- Carries the rotor of a hollow robot joint and drives the reducer's input.
- Distances run rearward from the input's end face.
- Input: Ø54 disc, bore 36, six M4 threads on radius 22.5. Cap heads are 7 mm across.
- Rotor: bore 62, from 0 to 19 mm.
- Ball bearing: bore 60, from 25 to 35 mm.
- Brake disc: from 38 to 41 mm; bore Ø60.1 with two flats 57.1 mm apart.
- Brake body: bore Ø58.6 from 44 mm on.
- Encoder ring: a Ø52.96 spigot, 4 mm long, entering at 52.5 mm.
- A Ø34 cable tube runs through the middle and turns separately.
- 4,800 rpm; 6.2 N m peak; 3 N m from the brake.
- One per robot: 150 a year.

Torque is small here; the diameters around the shaft decide its shape. It becomes a thin cup, turned from 42CrMo4 tube.

The cup's 5 mm floor is screwed to the reducer's input, and a Ø54.02 recess centres it there. The heads reach out to radius 26, so the cup is bored 53 mm. The same bore takes the encoder ring's spigot at the rear. The floor's 36 mm hole clears the cable tube by 1 mm all round.

Outside, the steps fall towards the rear, so everything slides on from that end. The rotor is bonded on Ø61.96 against a small collar. The bearing is pressed on Ø60.012. Then come two milled flats, 57 mm apart, for the brake disc. They still leave 2 mm of wall.

Behind the disc the shaft drops to Ø56.6 to pass through the brake with 1 mm to spare.

The model, in CadQuery:

```python
"""Medium rotor shaft.

z = 0 is the seat of the reducer's flange. The input's end face lies at z = -39.5, and rearward is -z.
"""

import cadquery as cq

depth, out_z, length, bore = 32.5, 25, 65.5, 36
in_d, in_circle, in_m = 54, 22.5, 4
stack, winding, rotor = 15, 6, 62
bearing, cup = (60, 78, 10), 53
brake_t = 16
RING_FIT = 0.012
CLEARANCE = {4: 4.5}

in_z = out_z + 1 - length
stack_top = -depth - 3 - winding
stack_z = stack_top - stack
wall_z = stack_z - winding - 2
back = wall_z - bearing[2]
brake_z = back - brake_t
end = brake_z - 1.5
tail = cup + 3.6

nose, seat, journal, socket, floor = in_z + 3, rotor / 2 - 0.02, (bearing[0] + RING_FIT) / 2, in_d / 2 + 0.01, in_z - in_m - 1

# A half section of (radius, z) points revolved about z.
shaft = (
    cq.Workplane("XZ")
    .polyline([
        (bore / 2, in_z), (socket, in_z), (socket, nose - 0.5), (socket + 0.5, nose), (seat + 2, nose), (seat + 2, stack_top + 2),
        (seat, stack_top + 2), (seat, wall_z + 0.3), (seat - 0.3, wall_z), (journal, wall_z), (journal, back - 7.5), (journal - 0.5, back - 8),
        (tail / 2, back - 8), (tail / 2, end), (cup / 2, end), (cup / 2, floor), (bore / 2, floor),
    ])
    .close()
    .revolve(360, (0, 0, 0), (0, 1, 0))
)

screw_holes = (
    cq.Workplane("XY", origin=(0, 0, in_z))
    .polarArray(in_circle, 0, 360, 6)
    .circle(CLEARANCE[in_m] / 2)
    .extrude(-(in_m + 1))
)
flats = (
    cq.Workplane("XY", origin=(0, 0, end))
    .pushPoints([(journal + 1.75, 0), (-journal - 1.75, 0)])
    .rect(6.5, 60)
    .extrude(back - 1 - end)
)

result = shaft.cut(screw_holes).cut(flats)
```
